Each leg of the platform stands on this cover: it closes the belt housing from below and passes the leg's load to the foot clevis.

Datum: the screw's axis and the housing's lower face, x pointing outward.
- Housing: 200 x 116 mm, centred at x = -42, walls 14 mm. M5 threads at x = 52.5, -42 and -136.5, y = ±52.5. Two 6 mm dowels stand 8 mm out at x = 52.5 and -136.5, y = 0; their distance varies by ±0.06.
- Seal cord: in a 2.5 mm groove of the housing, centred 11.5 mm inside the outline.
- A spinning nut, 25 mm across, reaches 5 mm below the face; the screw's end reaches 6 mm.
- Clevis: 75 mm square, pilot 32 mm across and 3 mm high, four M8 screws on a 56.5 mm square, all about the axis. Flange sealant closes its face, and locking compound its screws' threads.

Loads: 4 kN down, peaks of 12 kN, and 570 N m tilting about x. IP64. 300 a year.

The cover has to locate the clevis, carry 570 N m and seal. It is milled from 6061-T6 plate and anodised. Pilot bore, dowel hole, slot and threads are cut in one set-up.

The 32 mm bore goes right through, because the screw's end and the clevis's pilot share it: 6 + 3 mm in a 10 mm plate leaves 1 mm between them. Tilting pulls about 570/0.11 = 5.2 kN on one row of M5 screws. That force acts 24 mm from the M8 threads; over 100 mm of width, less two threads, the plate sees about 90 MPa.

A round 6 mm hole takes the dowel beside the screw. The far dowel sits in a slot of 6.04 x 7.04 mm that points at the first, so varying distance cannot jam it. The slot ends 1.2 mm outside the cord's groove. The upper face stays flat for the cord.

CAD program (FreeCAD, mm):

```python
"""Belt cover. z = 0 is its lower face, on the clevis; the housing's lower face lies at z = 10."""

import FreeCAD as App
import Part
from FreeCAD import Vector

EDGE = 0.5  # lead-in chamfers
PLAY = 0.04  # the slot is so much wider than its dowel
CLEAR = {3: 3.4, 4: 4.5, 5: 5.5, 6: 6.6, 8: 9, 10: 11, 12: 14, 14: 15}
DOWEL_D = 6
CLEVIS_BOLTS = 56.5
CLEVIS_PILOT = 32
COVER_T = 10
HOUSING_L, HOUSING_W, HOUSING_X, HOUSING_R = 200, 116, -42, 2
COVER_INSET = 5.5
COVER_SCREWS = [(HOUSING_X + i * (HOUSING_L / 2 - COVER_INSET), j * (HOUSING_W / 2 - COVER_INSET)) for i in (-1, 0, 1) for j in (-1, 1)]
COVER_DOWELS = [(HOUSING_X + i * (HOUSING_L / 2 - COVER_INSET), 0) for i in (1, -1)]  # they stand out of the housing
LOCATING_DOWEL, CLOCKING_DOWEL = COVER_DOWELS  # beside the screw, and at the far end
DOWEL_SLOT_W, DOWEL_SLOT_TRAVEL = DOWEL_D + PLAY, 1  # the cover takes the clocking dowel in a slot that points at the locating one


def corners(width):
    return [(i * width / 2, j * width / 2) for i, j in ((1, 1), (-1, 1), (-1, -1), (1, -1))]


def drill(shape, points, d):
    """Upright holes through the cover."""
    return shape.cut([Part.makeCylinder(d / 2, COVER_T, Vector(x, y, 0)) for x, y in points])


def housing_outline():
    """The housing's rectangle with its rounded corners, as a face at z = 0."""
    x0, x1 = HOUSING_X - HOUSING_L / 2, HOUSING_X + HOUSING_L / 2
    y0, y1 = -HOUSING_W / 2, HOUSING_W / 2
    r = HOUSING_R
    k = r * (1 - 0.5 ** 0.5)  # from the sharp corner to the middle of the arc, along x and y
    return Part.Face(Part.Wire([
        Part.LineSegment(Vector(x0 + r, y0, 0), Vector(x1 - r, y0, 0)).toShape(),
        Part.Arc(Vector(x1 - r, y0, 0), Vector(x1 - k, y0 + k, 0), Vector(x1, y0 + r, 0)).toShape(),
        Part.LineSegment(Vector(x1, y0 + r, 0), Vector(x1, y1 - r, 0)).toShape(),
        Part.Arc(Vector(x1, y1 - r, 0), Vector(x1 - k, y1 - k, 0), Vector(x1 - r, y1, 0)).toShape(),
        Part.LineSegment(Vector(x1 - r, y1, 0), Vector(x0 + r, y1, 0)).toShape(),
        Part.Arc(Vector(x0 + r, y1, 0), Vector(x0 + k, y1 - k, 0), Vector(x0, y1 - r, 0)).toShape(),
        Part.LineSegment(Vector(x0, y1 - r, 0), Vector(x0, y0 + r, 0)).toShape(),
        Part.Arc(Vector(x0, y0 + r, 0), Vector(x0 + k, y0 + k, 0), Vector(x0 + r, y0, 0)).toShape(),
    ]))


def slot(center, travel, width):
    """A slot along x, as a face at z = 0."""
    x, y = center
    x0, x1, r = x - travel / 2, x + travel / 2, width / 2
    return Part.Face(Part.Wire([
        Part.LineSegment(Vector(x0, y - r, 0), Vector(x1, y - r, 0)).toShape(),
        Part.Arc(Vector(x1, y - r, 0), Vector(x1 + r, y, 0), Vector(x1, y + r, 0)).toShape(),
        Part.LineSegment(Vector(x1, y + r, 0), Vector(x0, y + r, 0)).toShape(),
        Part.Arc(Vector(x0, y + r, 0), Vector(x0 - r, y, 0), Vector(x0, y - r, 0)).toShape(),
    ]))


piece = housing_outline().extrude(Vector(0, 0, COVER_T))
piece = drill(piece, [(0, 0)], CLEVIS_PILOT)
piece = piece.cut(Part.makeCone(CLEVIS_PILOT / 2 + EDGE, CLEVIS_PILOT / 2, EDGE))
piece = drill(piece, COVER_SCREWS, CLEAR[5])
piece = drill(piece, [LOCATING_DOWEL], DOWEL_D)
piece = piece.cut(slot(CLOCKING_DOWEL, DOWEL_SLOT_TRAVEL, DOWEL_SLOT_W).extrude(Vector(0, 0, COVER_T)))
piece = drill(piece, corners(CLEVIS_BOLTS), 8)

result = piece
Part.show(result)
```
